One central screw holds the plastic nose cap on a thruster's dry tube, and its hole doubles as the port for a vacuum test. From the cap's outer flat, 15 mm across, an 8 mm bore runs 32 mm inward; a steel bridge with an M6 thread begins at 33.4 mm and is 8 mm thick, and the motor's rear lies at 55 mm. The outside is in sea water at up to 1.51 MPa and the inside must stay dry; near the surface, reverse thrust pulls on the screw with about 60 N. It is undone with a plain screwdriver, and 180 are needed a year.

The screw must clamp, seal and come out often. It is turned from aluminium bar and anodised: only its head and the first millimetres are wet, and there it touches only plastic. That alone does not spare it from corrosion, for inside, the bridge and the motor's mounting link it to the wet steel propeller shaft. The zinc anode on the thruster's tail protects the screw too, and must be renewed before it is used up.

A 14 mm head, 6 mm high, sits on the cap's flat, with a slot 1.6 mm wide and 2.5 mm deep. The 7.9 mm shank fills the bore. A 5 x 2 mm O-ring lies 8 mm under the head and is squeezed by 25%, so the seal does not depend on how hard the screw is tightened.

At 28 mm the shank steps down to 6 mm, and the M6 thread ends 43 mm from the flat. It passes right through the bridge and stays 12 mm short of the motor. A 4.6 mm relief behind the thread is the weakest section: 60 N over 16.6 mm² is under 4 MPa. Tightening loads it more: 1 N m on the screwdriver pulls it with about 0.8 kN, which is 50 MPa, or some 70 MPa with the twist. The bar, 6061-T6, yields at 240 MPa or more, so aluminium is ample.

The model, in CadQuery:

```python
"""Nose screw. z runs inward along its axis; z = 0 is the end of the tube, 22 mm inward from the cap's outer flat."""

import cadquery as cq

SLIP = 0.1  # play across a spigot, taken off the shaft
NOSE_H = 22
NOSE_HEAD_R, NOSE_HEAD = 7, 6
NOSE_BORE_R, NOSE_ORING, NOSE_ORING_AT, NOSE_SCREW_TIP = 4, (5, 2), -14, 21


def groove(r0, r1, middle, width):
    """A ring to cut from the shaft, from radius r0 out to r1."""
    return cq.Workplane("XY").workplane(offset=middle - width / 2).circle(r1).circle(r0).extrude(width)


NOSE_SLOT = (1.6, 2.5)  # wide, deep

shank, top = NOSE_BORE_R - SLIP / 2, -NOSE_H - NOSE_HEAD
screw = (
    cq.Workplane("XZ")
    .polyline([
        (0, top),
        (NOSE_HEAD_R - 1, top),
        (NOSE_HEAD_R, top + 1),
        (NOSE_HEAD_R, -NOSE_H),
        (shank, -NOSE_H),
        (shank, 6 - 0.7),
        (shank - 0.7, 6),
        (3, 6),
        (3, NOSE_SCREW_TIP - 0.7),
        (3 - 0.7, NOSE_SCREW_TIP),
        (0, NOSE_SCREW_TIP),
    ])
    .close()
    .revolve(360, (0, 0, 0), (0, 1, 0))
    .cut(groove(NOSE_ORING[0] / 2, NOSE_BORE_R, NOSE_ORING_AT, 2.8))
    .cut(groove(2.3, 3, 7.25, 2.5))
)

slot = (
    cq.Workplane("XY")
    .workplane(offset=top)
    .box(3 * NOSE_HEAD_R, NOSE_SLOT[0], NOSE_SLOT[1], centered=(True, True, False))
)

result = screw.cut(slot)
```
